A hollow shaft is needed to carry a bevel gear in a robot's wrist, with another shaft, Ø12, turning freely inside it. All positions are from its rear end.

- 0 to 21: a sleeve drives it by six straight spline teeth, 2.95 wide, on an 18 mm bore.
- 27 to 44: inside, a lip seal and then a needle bearing, both 16 mm outside, run on the inner shaft.
- 25 to 45: outside, a lip seal and a needle bearing, both of 20 mm bore, run directly on your part.
- 205 to 219: a set collar, 20 mm bore.
- 219 to 234: a ball bearing, 20 mm bore.
- 234 to 255: the gear, 20 mm bore, with a key 5 wide, 3 high and 20 long.

Peak torque is 21 N m at up to 3,600 rpm. The gear end runs in oil. Quantity: 1,500 a year.

One outside diameter serves every neighbour, and rollers and a seal lip run on it. That points to hardened ground shafting, Ø20 with a 14 mm bore, sawn to 257 mm. The last 2 mm stand out of the gear and close off the keyway.

The rear bore is reamed to 16 mm for 44 mm. The inner bearing thus sits beyond the splines, where the wall is a full 2 mm. Under the spline grooves, which are 1.2 mm deep, only 0.8 mm remains. As a plain tube of that wall it sees 62 MPa in shear at peak torque, which is acceptable.

The low key needs a seat only 1.9 mm deep, so 1.1 mm of wall is left below it; a standard 6 mm key would cut through. The splines run 23 mm, 2 more than the sleeve covers. Nothing has to be turned down: collar and gear hold the ball bearing between them.

The model, in CadQuery:

```python
"""A5 pinion tube, along z. Its rear end lies at z = 584 and its gear end at z = 841."""

import math
import cadquery as cq

UP = (0, 0, 1)
FAR = (0, 1, 0)
SPLINE_COUNT = 6
SPLINE_W = 3
SPLINE_DEPTH = 1.2  # depth of the shaft's grooves

REACH = 1100
APEX_5 = -244
MITRE_TOE = 17
MITRE_BACK = 38
SHAFT_NOSE = MITRE_TOE - 2  # a shaft without a head stands out of its gear, which closes the keyway
INPUT_5 = (20, 14, 584, REACH + APEX_5 - SHAFT_NOSE)
ENGAGED_5 = 21
SPLINE_SPARE = 2
SHAFT_LEAD = 0.5
NEEDLE_12 = (12, 16, 14)
KEY_L, KEY = 20, (5, 3, 1.9)  # a smaller low key for the tube's thin wall: width, height, depth in the shaft
GEAR_KEY = (MITRE_TOE + MITRE_BACK) / 2
NEEDLE_SEAT = 44  # the pinion tube's needle bearing and seal lie in its full wall, beyond the splines

d, bore, low, high = INPUT_5

shaft = (
    cq.Workplane("XY", origin=(0, 0, low))
    .circle(d / 2)
    .extrude(high - low)
    .edges("%CIRCLE")
    .chamfer(SHAFT_LEAD)
    .faces(">Z")
    .workplane()
    .hole(bore)
)

# keyway
key_width, key_height, key_depth = KEY
key = (
    cq.Workplane(cq.Plane((0, d / 2 - key_depth, REACH + APEX_5 - GEAR_KEY), UP, FAR))
    .slot2D(KEY_L, key_width)
    .extrude(key_height)
)
shaft = shaft.cut(key)

# needle seat, drilled from the rear end
r = NEEDLE_12[1] / 2
end = low + NEEDLE_SEAT
seat = (
    cq.Workplane("XZ")
    .polyline([(0, low - 1), (r, low - 1), (r, end), (0, end + r / math.tan(math.radians(59)))])
    .close()
    .revolve(360, (0, 0), (0, 1))
)
shaft = shaft.cut(seat)

# splines
toothed = ENGAGED_5 + SPLINE_SPARE
groove = (
    cq.Workplane(cq.Plane((0, d / 2 - SPLINE_DEPTH, low + toothed / 2), UP, FAR))
    .slot2D(toothed + SPLINE_W, SPLINE_W)
    .extrude(SPLINE_DEPTH + 1)
)
for k in range(SPLINE_COUNT):
    shaft = shaft.cut(groove.rotate((0, 0, 0), UP, 360 * k / SPLINE_COUNT))

result = shaft
```
